This box holds the oil and both shafts of a worm reducer; 20,000 a year. Datum: output axis at mid-width, x along it, y along the worm to the motor, z up. Worm axis z 40, feet z -50; the worm is 22.3 mm across. The 67 mm wheel enters from +x; a cover seats at x 24.5, with an 80 mm register and eight M4 screws on an 87.6 circle, 22.5° off vertical. Bearings run outward: 55x13 from x -16.5, 40x12 from y 28, 37x12 from y -26.5; 0.5 shims back the first two, circlips the last two. 40x7 seals end at x -38.5 and y 50.5, a 40x7 cap at y -50. M6 bolts: 70x60 under the feet and on top at z 71.5, 90x60 on the ends from z -35, a 75 circle every 45° from vertical at x -36.5 round a 60 h8 spigot. Two M8x1 ports take an oil plug and, on top, a breather. Worm thrust is 1,300 N either way, and 100 W of heat must escape.

Twenty thousand a year pays for a die, and aluminium carries the heat out, so this is A380, pressure die cast with four slides, then machined and powder coated. The wheel chamber is fully open only at +x. It is 78 to 79 mm across and passes the wheel; the wall opposite carries the other output bearing, so its seat and the cover register can be bored in one set-up.

Five 3 mm fins run down both ends and underneath, with about 4 mm of wall between their floor and the chamber. The worm tunnel is cast 35.5 mm across, which alone would break into the two upper M4 holes. Ledges 12.8 mm from the worm axis leave over 1.5 mm of metal there.

Each worm bore has a circlip groove. At the tail, 1,300 N on a wall 1 mm deep and 38 mm across is 11 MPa. The bolt pads are 6.5 mm thick, with pockets behind them for nuts.

CAD program (build123d, mm):

```python
"""Housing. Here z counts from the feet, so the output axis lies at z 50 and the worm's at z 90."""

from math import asin, cos, degrees, radians, sin, sqrt, tan
from build123d import *

AXIS_Z, CENTRES, HEIGHT = 50, 40, 121.5
WORM_Z = AXIS_Z + CENTRES
END_Y, PAD_RISE, WALL = 50, 1, 3  # length and wall
BODY_X, BODY_Y, BODY_TOP = 34.5, 48, HEIGHT - PAD_RISE
PAD_X, PAD_W, PAD_H, PAD_T, FOOT_L = 28.5, 14, 32, 6.5, 24
WEB_X = PAD_X - PAD_W / 2
STRIP_W, STRIP_DROP = 7.5, 0.5
BOLT_D, BOLT_X, BOLT_Y, BOLT_ZS = 6.5, 30, 35, (15, 105)  # worm box 040: 70 x 60 and 90 x 60
SQUARE, SQUARE_STEP = 6.5, 8.2
SQUARE_DEEP = 1.5
BOSS_D, NOTCH_R, TUBE_D, BARREL_Y = 47, 1, 42, 22
TUNNEL_D, TUNNEL_Y, BORED_Y, LEDGE_X, LEDGE_W = 35.5, 26.5, 26, 12.8, 9
NOSE_Y = 51  # face of the input boss
DRAFT, CORE_DRAFT, BORE_DRAFT, CHAMBER_DRAFT = 2, 3, 1.5, 1
CAST_R, CORE_R, CORNER_R = 1, 1.7, 2
CHANNEL_W, CHANNEL_FLOOR, CHANNEL_CORNER, CHANNEL_TOP, CHANNEL_SLOPE = 37, 43.5, 6.5, 49, 50
FINS, FIN_T, FIN_PITCH, FIN_H = 5, 3, 7.4, 3.3
FIN_ROOT = 0.6  # fins and pockets have draft and root radii
TRAY_Z, TOP_FINS, TOP_FIN_Z = 107, 3, 118.5
RIB_T, RIB_X, RIB_YS, RIB_ZS, SHORT_RIB_ZS = 2.5, 26.5, (9, 28), (97.5, 103.5, 109.5), (80, 86)
SHORT_RIB_YS = (35, 47.5)
LOW_CORE = [(21.5, 9), (36, 9), (41, 14), (41, 28.5)]  # cored corners (y, z)
HIGH_CORES = [(43.2, 59.5), (43.2, 77.5), (34.9, 77.5)], [(43.7, 68.7), (43.7, 77.5), (34.9, 77.5)]  # left and right
DISH_Z, DISH_RS, DISH_DEEP = 70, (13, 21), 3.5  # the end walls dip under the bosses to stay thin
FACE_X, SPIGOT_X, SPIGOT_D, DRUM_X, DRUM_R = 36.5, 39, 60, 33.5, 43.2
LOBES, STAR_R, VALLEY_R, LOBE_W, VALLEY_ANGLE, FLANK_R = 8, 43, 39, 13, 3.2, 12
SIDE_PCD, SIDE_M, SIDE_THREAD, SIDE_DRILLED = 75, 6, 8, 10
KIDNEY_WALL, KIDNEY_ANGLE, KIDNEY_DEEP = 2, 13.5, 9.5
MOAT_RS, MOAT_DEEP = (23.5, 27.8), 5
SEAT_X = 24.5
COVER_AF = 88
COVER_CORNER = 4
SCREW_R = 43.8
SCREW_M = 4
SCREW_THREAD, SCREW_DRILLED = 8.2, 9.6
REGISTER_D = 80
REGISTER_DEEP = 10
CHAMBER_D = 79.5
REGISTER_LEAD, REGISTER_CONE = 0.6, 60  # lead-in for the O-ring
HOUSING_HOLLOW = (30.5, 37.5)
HOLLOW_DEEP = 7
PLUG_X = 22.5
PLUG_Z = 103
PLUG_M = 8
PLUG_BOSS = 14
PLUG_SPOT = 15
VENT_Y = 14
VENT_Z = 114
PITCH = {4: 0.7, 6: 1, 8: 1}
WORM_BEARING, TAIL_BEARING, WHEEL_BEARING = (17, 40, 12), (12, 37, 12), (30, 55, 13)  # 6203, 6301 and 6006
OUTPUT_SEAL = (30, 40, 7)
WORM_SHIM = (28, 39.9, 0.5)
WHEEL_SHIM = (45, 54.9, 0.5)
BEARING_Y, TAIL_BEARING_Y, BEARING_X, END_PLAY = 28, 26.5, 16.5, 0.02  # inner faces of the bearings, and play at each end
INPUT_RING, TAIL_RING, RING_PLAY = (42.5, 1.75), (39, 1.5), 0.1  # DIN 472 for bores of 40 and 37: groove, thickness
RELIEF_D = 48
RELIEF_DEEP = 1
LEAD_IN = 0.5
SLIP = 0.01
CAP_T = 7
BORE_D, TAIL_SEAT, WHEEL_SEAT = (b[1] + SLIP for b in (WORM_BEARING, TAIL_BEARING, WHEEL_BEARING))  # H7: the outer rings slide
TRACK_Y, TRACK_X = BEARING_Y + WORM_BEARING[2], BEARING_X + WHEEL_BEARING[2]
GROOVE_Y = TRACK_Y + END_PLAY + WORM_SHIM[2] + INPUT_RING[1]
TAIL_GROOVE_Y = TAIL_BEARING_Y + TAIL_BEARING[2] + END_PLAY + TAIL_RING[1]
SHOULDER_X = TRACK_X + END_PLAY + WHEEL_SHIM[2]
SIDES = (1, -1)
ON_BASE = (Align.CENTER, Align.CENTER, Align.MIN)
RIGHT, LEFT = (Plane((0, 0, AXIS_Z), x_dir=(0, 0, 1), z_dir=(s, 0, 0)) for s in SIDES)
BACK, FRONT = (Plane((0, 0, WORM_Z), x_dir=(0, 0, 1), z_dir=(0, s, 0)) for s in SIDES)
PORT = Plane.YZ.offset(PLUG_X).shift_origin((PLUG_X, 0, PLUG_Z))
VENT = Plane((0, VENT_Y, VENT_Z))


def polar(r, angle):
    return r * cos(radians(angle)), r * sin(radians(angle))


SIDE_HOLES = [polar(SIDE_PCD / 2, k * 360 / LOBES) for k in range(LOBES)]
SCREW_HOLES = [polar(SCREW_R, (k + 0.5) * 360 / LOBES) for k in range(LOBES)]
END_HOLES = [Plane((a * BOLT_X, s * END_Y, z), x_dir=(1, 0, 0), z_dir=(0, s, 0)) for s in SIDES for a in SIDES for z in BOLT_ZS]
FOOT_HOLES = [Plane((a * BOLT_X, b * BOLT_Y, z), x_dir=(0, b, 0), z_dir=(0, 0, s)) for s, z in zip(SIDES, (HEIGHT, 0)) for a in SIDES for b in SIDES]


def turned(profile, on=Plane.XY):
    """A profile of (radius, height) revolved about the normal of a plane."""
    with BuildPart() as body:
        with BuildSketch(Plane.XZ):
            Polygon(*profile, align=None)
        revolve(axis=Axis.Z)
    return on * body.part


def drafted(outline, height, angle, on=Plane.XY):
    """An outline raised from a plane, narrowing by its draft."""
    with BuildPart() as body:
        for prism in extrude(outline, amount=height, dir=(0, 0, 1), mode=Mode.PRIVATE).solids():
            add(prism.draft([f for f in prism.faces() if abs(f.normal_at().Z) < 0.1], Plane.XY, angle))
    return on * body.part


def mirrored(half):
    return half + [(r, -z) for r, z in reversed(half) if z]


def tapped(size, thread, drilled):
    """A blind tapped hole that ends in the drill's point."""
    r = (size - PITCH[size]) / 2
    return turned([(0, 0), (size / 2, 0), (size / 2, -thread), (r, -thread), (r, -drilled), (0, -drilled - r * tan(radians(20)))])


def ring_core(radii, mouth, floor, on=Plane.XY):
    """A cast ring groove with draft and a rounded floor."""
    lean = abs(mouth - floor) * tan(radians(CORE_DRAFT))
    with BuildPart() as core:
        with BuildSketch(Plane.XZ) as section:
            Polygon((radii[0], mouth), (radii[1], mouth), (radii[1] - lean, floor), (radii[0] + lean, floor), align=None)
            fillet([v for v in section.vertices() if abs(v.Y - floor) < 0.01], CAST_R)
        revolve(axis=Axis.Z)
    return on * core.part


def pocket_core(outline, depth, angle, on=Plane.XY):
    """A cast pocket with draft and a rounded floor."""
    with BuildPart() as core:
        add(drafted(outline, depth, angle))
        fillet(core.edges().group_by(Axis.Z)[-1], CAST_R)
    return on * core.part


def octagon():
    with BuildSketch() as outline:
        RegularPolygon(COVER_AF / 2, LOBES, major_radius=False, rotation=180 / LOBES)
        fillet(outline.vertices(), COVER_CORNER)
    return outline.sketch


def corner_cores(*outlines):
    with BuildSketch() as corners:
        for outline in outlines:
            for s in SIDES:
                Polygon(*[(s * y, z) for y, z in outline[::s]], align=None)
        fillet(corners.vertices(), CORE_R)
    return corners.sketch


def side_face(start, stock):
    """Drum, lobed mounting face and spigot, the same on housing and cover."""
    tip, valley = degrees(asin(LOBE_W / 2 / STAR_R)), 180 / LOBES - VALLEY_ANGLE
    with BuildSketch() as star:
        with BuildLine():
            for a in range(0, 360, 360 // LOBES):
                RadiusArc(polar(VALLEY_R, a - valley), polar(STAR_R, a - tip), FLANK_R)
                CenterArc((0, 0), STAR_R, a - tip, 2 * tip)
                RadiusArc(polar(STAR_R, a + tip), polar(VALLEY_R, a + valley), FLANK_R)
                CenterArc((0, 0), VALLEY_R, a + valley, 2 * VALLEY_ANGLE)
        make_face()
    with BuildSketch() as kidney:
        with BuildLine():
            inner = CenterArc((0, 0), SPIGOT_D / 2 + KIDNEY_WALL, -KIDNEY_ANGLE, 2 * KIDNEY_ANGLE)
            outer = ThreePointArc(polar(VALLEY_R, KIDNEY_ANGLE), (VALLEY_R - KIDNEY_WALL, 0), polar(VALLEY_R, -KIDNEY_ANGLE))
            Line(inner @ 1, outer @ 0)
            Line(outer @ 1, inner @ 0)
        make_face()
        fillet(kidney.vertices(), CORE_R)
    with BuildPart() as side:
        with Locations((0, 0, start)):
            Cone(DRUM_R + (DRUM_X - start) * tan(radians(BORE_DRAFT)), DRUM_R, DRUM_X - start, align=ON_BASE)
        add(drafted(star.sketch, FACE_X + stock - DRUM_X, DRAFT, Plane.XY.offset(DRUM_X)))
        with BuildSketch(Plane.XY.offset(FACE_X + stock)):
            Circle(SPIGOT_D / 2 + stock)
        extrude(amount=SPIGOT_X - FACE_X - stock, taper=CORE_DRAFT if stock else 0)
        with PolarLocations(0, LOBES, 180 / LOBES):
            add(pocket_core(kidney.sketch, KIDNEY_DEEP + stock, CORE_DRAFT, Plane.XY.offset(FACE_X + stock).reverse()), mode=Mode.SUBTRACT)
        add(ring_core(MOAT_RS, SPIGOT_X, SPIGOT_X - MOAT_DEEP), mode=Mode.SUBTRACT)
    return side.part


def output_bore():
    """Profile of the 6006 seat, the relief for its inner ring and the seal bore."""
    seat, seal, step = WHEEL_SEAT / 2, OUTPUT_SEAL[1] / 2, SHOULDER_X + RELIEF_DEEP
    return [(0, BEARING_X), (seat + LEAD_IN, BEARING_X), (seat, BEARING_X + LEAD_IN), (seat, SHOULDER_X), (RELIEF_D / 2, SHOULDER_X),
            (RELIEF_D / 2, step), (seal, step), (seal, SPIGOT_X - LEAD_IN), (seal + LEAD_IN, SPIGOT_X), (0, SPIGOT_X)]


def fin_channel():
    """The air round the fins, which run down both ends and under the wheel."""
    corner = (2 * CHANNEL_FLOOR - CHANNEL_CORNER) / sqrt(2)
    with BuildSketch() as comb:
        Trapezoid(CHANNEL_W + 0.6, 15, 90 + DRAFT, align=ON_BASE[1:])
        with GridLocations(FIN_PITCH, 0, FINS, 1):
            Trapezoid(FIN_T + 0.2, FIN_H, 90 - CORE_DRAFT, align=ON_BASE[1:], mode=Mode.SUBTRACT)
        fillet(comb.vertices().group_by(Axis.Y)[0], FIN_ROOT)
    with BuildPart() as channel:
        for angle in range(-180, 1, 45):
            out = Vector(0, *polar(1, angle))
            with BuildSketch(Plane(RIGHT.origin + out * (corner if angle % 90 else CHANNEL_FLOOR), (1, 0, 0), Vector(1, 0, 0).cross(out))):
                add(comb.sketch)
            extrude(amount=END_Y, both=True)
        with BuildSketch(Plane.YZ):
            Polygon(*[(s * (BODY_Y + run), CHANNEL_TOP + run * tan(radians(CHANNEL_SLOPE))) for s in SIDES for run in (-PAD_T, HEIGHT)[::s]], align=None)
        extrude(amount=BODY_X, both=True, mode=Mode.SUBTRACT)
    return channel.part


def wall_dish():
    """The shallow hollow that thins an end wall between worm boss and wheel chamber."""
    with BuildPart() as dish:
        with BuildSketch(Plane.XZ):
            with BuildLine():
                blend = Spline((DISH_RS[0], BODY_Y - DISH_DEEP), (DISH_RS[1], BODY_Y), tangents=((1, 0), (1, 0.05)))
                Polyline(blend @ 1, (DISH_RS[1], END_Y), (0, END_Y), (0, BODY_Y - DISH_DEEP), blend @ 0)
            make_face()
        revolve(axis=Axis.Z)
    return dish.part


def worm_core(end):
    """Half of the cast tunnel for the worm."""
    # Its ledges keep the upper cover screws out of the oil, and back the tail bearing when the worm is pressed out
    steps = [(TAIL_SEAT, END_Y - CAP_T + 0.5)] * (end == FRONT) + [(BORE_D, NOSE_Y + 1)]
    seats = [(0, TUNNEL_Y)]
    for size, mouth in steps:
        r, floor = size / 2 - 0.3, seats[-1][1]
        seats += [(r - (mouth - floor) * tan(radians(BORE_DRAFT)), floor), (r, mouth)]
    with BuildSketch() as tunnel:
        Circle(TUNNEL_D / 2)
        with PolarLocations(LEDGE_X + LEDGE_W, 2, 90):
            SlotOverall(2 * LEDGE_W, LEDGE_W, mode=Mode.SUBTRACT)
        fillet(tunnel.vertices().filter_by(lambda v: abs(Vector(v).length - TUNNEL_D / 2) < 0.01), CORNER_R)
    with BuildPart() as core:
        add(drafted(tunnel.sketch, TUNNEL_Y, BORE_DRAFT, Plane.XY.offset(TUNNEL_Y).reverse()))
        add(turned([*seats, (0, mouth)]))
    return end * core.part


def worm_seat(size, ring, groove_y, mouth):
    """Profile of a worm bearing's seat, with its DIN 472 groove and a lead-in."""
    r, near = size / 2, groove_y - ring[1] - RING_PLAY
    return [(0, BORED_Y), (r, BORED_Y), (r, near), (ring[0] / 2, near), (ring[0] / 2, groove_y), (r, groove_y), (r, mouth - LEAD_IN), (r + LEAD_IN, mouth), (0, mouth)]


def housing_body(stock=0):
    """The housing before it is bored; stock lies on the faces that are milled."""
    with BuildSketch() as pocket:
        half = [(END_Y - FOOT_L - WALL, STRIP_DROP + WALL), (END_Y - FOOT_L, PAD_T), (END_Y - PAD_T, PAD_T), (END_Y - PAD_T, FOOT_L), (END_Y - STRIP_DROP - WALL, FOOT_L + WALL)]
        half += [(y, HEIGHT - z) for y, z in reversed(half)]
        Polygon(*half, *[(-y, z) for y, z in reversed(half)], align=None)
        fillet(pocket.vertices(), CORNER_R)
    with BuildSketch() as ribs:
        for (y0, y1), heights in ((RIB_YS, RIB_ZS), (SHORT_RIB_YS, SHORT_RIB_ZS)):
            with Locations([(s * (y0 + y1) / 2, z) for s in SIDES for z in heights]):
                SlotOverall(y1 - y0, RIB_T)
    with BuildSketch() as tray:
        RectangleRounded(CHANNEL_W, 2 * (BODY_Y - WALL), CORNER_R)
    with BuildSketch() as chamber:
        Circle(CHAMBER_D / 2)
    with BuildSketch() as square:
        Rectangle(SQUARE, SQUARE)
    with BuildPart() as body:
        # Box, raised strips and corner pads
        with Locations((0, 0, HEIGHT / 2)):
            Box(2 * BODY_X, 2 * BODY_Y, BODY_TOP - PAD_RISE)
            with GridLocations(2 * PAD_X, 0, 2, 1):
                Box(STRIP_W, 2 * (END_Y - STRIP_DROP), HEIGHT - 2 * STRIP_DROP)
        with Locations((0, 0, (PAD_H - stock) / 2), (0, 0, HEIGHT - (PAD_H - stock) / 2)):
            with GridLocations(2 * PAD_X, 2 * END_Y - FOOT_L + stock, 2, 2):
                Box(PAD_W, FOOT_L + stock, PAD_H + stock)
        add([end * Pos(DISH_Z - WORM_Z, 0) * wall_dish() for end in (FRONT, BACK)], mode=Mode.SUBTRACT)
        # Worm bosses, run into the upper pads
        with BuildSketch(Plane.XZ) as boss:
            with Locations((0, WORM_Z)):
                Circle(BOSS_D / 2)
            with Locations([(s * (WEB_X + WALL / 2), HEIGHT - PAD_H) for s in SIDES]):
                Rectangle(WALL, PAD_H - PAD_T, align=ON_BASE[1:])
            fillet([v for v in boss.vertices() if abs(abs(v.X) - WEB_X) < 0.01 and WORM_Z < v.Y < TRAY_Z], NOTCH_R)
        extrude(amount=END_Y + stock, both=True)
        # Fins, side pockets with room for nuts behind the pads, cored corners and ribs
        add(fin_channel(), mode=Mode.SUBTRACT)
        for s, high_core in zip(SIDES, HIGH_CORES):
            side = Plane((0, 0, 0), (0, s, 0), (s, 0, 0))
            add(pocket_core(pocket.sketch, PAD_W, DRAFT, side.offset(-WEB_X - PAD_W)), mode=Mode.SUBTRACT)
            add(pocket_core(corner_cores(LOW_CORE, high_core), WEB_X - WALL / 2, BORE_DRAFT, side.offset(-WEB_X)), mode=Mode.SUBTRACT)
        for s in SIDES:
            add(drafted(ribs.sketch, RIB_X - WEB_X, CORE_DRAFT, Plane((s * WEB_X, 0, 0), (0, s, 0), (s, 0, 0))))
        # Finned tray on top, with the worm tube as its floor
        add(pocket_core(tray.sketch, BODY_TOP - TRAY_Z, DRAFT, Plane.XY.offset(BODY_TOP).reverse()), mode=Mode.SUBTRACT)
        with BuildSketch(Plane.XZ):
            with Locations((0, TRAY_Z)), GridLocations(FIN_PITCH, 0, TOP_FINS, 1):
                Trapezoid(FIN_T + 0.5, TOP_FIN_Z - TRAY_Z, 90 - DRAFT, align=ON_BASE[1:])
        extrude(amount=BODY_Y - 1, both=True)
        with BuildSketch(VENT.offset(stock)):
            Circle(PLUG_BOSS / 2)
        extrude(amount=TRAY_Z - VENT_Z, taper=-DRAFT)
        waist = mirrored([(BOSS_D / 2, -BARREL_Y - 1), (TUBE_D / 2, -BARREL_Y)])
        add(turned([(0, -END_Y), (BOSS_D / 2, -END_Y), *waist, (BOSS_D / 2, NOSE_Y + stock), (0, NOSE_Y + stock)], BACK))
        # Square pockets beside the bolt holes
        with Locations([p * Pos(0, s * SQUARE_STEP, stock) for p in END_HOLES for s in SIDES] + [p * Pos(SQUARE_STEP, 0, stock) for p in FOOT_HOLES]):
            add(drafted(square.sketch, SQUARE_DEEP + stock, CORE_DRAFT, Plane.XY.reverse()), mode=Mode.SUBTRACT)
        # Plug boss and cover seat on the right, closed side on the left
        with BuildSketch(Plane.YZ):
            with Locations((0, PLUG_Z)):
                Circle(PLUG_BOSS / 2)
        extrude(amount=PLUG_X + stock)
        add(drafted(octagon(), SEAT_X + stock - WEB_X, CORE_DRAFT, RIGHT.offset(WEB_X)))
        add(LEFT * side_face(WEB_X, stock))
        # Wheel chamber
        add(pocket_core(chamber.sketch, SEAT_X + 1 + BEARING_X, CHAMBER_DRAFT, LEFT.offset(-SEAT_X - 1)), mode=Mode.SUBTRACT)
        add(ring_core(HOUSING_HOLLOW, BEARING_X, BEARING_X + HOLLOW_DEEP, LEFT), mode=Mode.SUBTRACT)
        add([worm_core(end) for end in (FRONT, BACK)], mode=Mode.SUBTRACT)
    return body.part


with BuildPart() as housing:
    add(housing_body())
    # Seats for the 6203 and its seal, the 6301 and the cap
    add(turned(worm_seat(BORE_D, INPUT_RING, GROOVE_Y, NOSE_Y), BACK), mode=Mode.SUBTRACT)
    add(turned(worm_seat(TAIL_SEAT, TAIL_RING, TAIL_GROOVE_Y, END_Y - CAP_T), FRONT), mode=Mode.SUBTRACT)
    with Locations(FRONT.offset(END_Y)):
        CounterSinkHole(BORE_D / 2, BORE_D / 2 + LEAD_IN, CAP_T, 90)
    # Output bores and the register for the cover
    add(turned(output_bore(), LEFT), mode=Mode.SUBTRACT)
    with Locations(RIGHT.offset(SEAT_X)):
        CounterSinkHole(REGISTER_D / 2, REGISTER_D / 2 + REGISTER_LEAD, REGISTER_DEEP, REGISTER_CONE)
    with Locations([RIGHT * Pos(*p, SEAT_X) for p in SCREW_HOLES]):
        add(tapped(SCREW_M, SCREW_THREAD, SCREW_DRILLED), mode=Mode.SUBTRACT)
    with Locations([LEFT * Pos(*p, FACE_X) for p in SIDE_HOLES]):
        add(tapped(SIDE_M, SIDE_THREAD, SIDE_DRILLED), mode=Mode.SUBTRACT)
    # Bolt holes and oil ports
    with Locations(*END_HOLES, *FOOT_HOLES):
        Hole(BOLT_D / 2, PAD_T + 1)
    with Locations(PORT, VENT):
        CounterBoreHole(PLUG_M / 2, PLUG_SPOT / 2, 0, PLUG_X)

result = housing.part
```
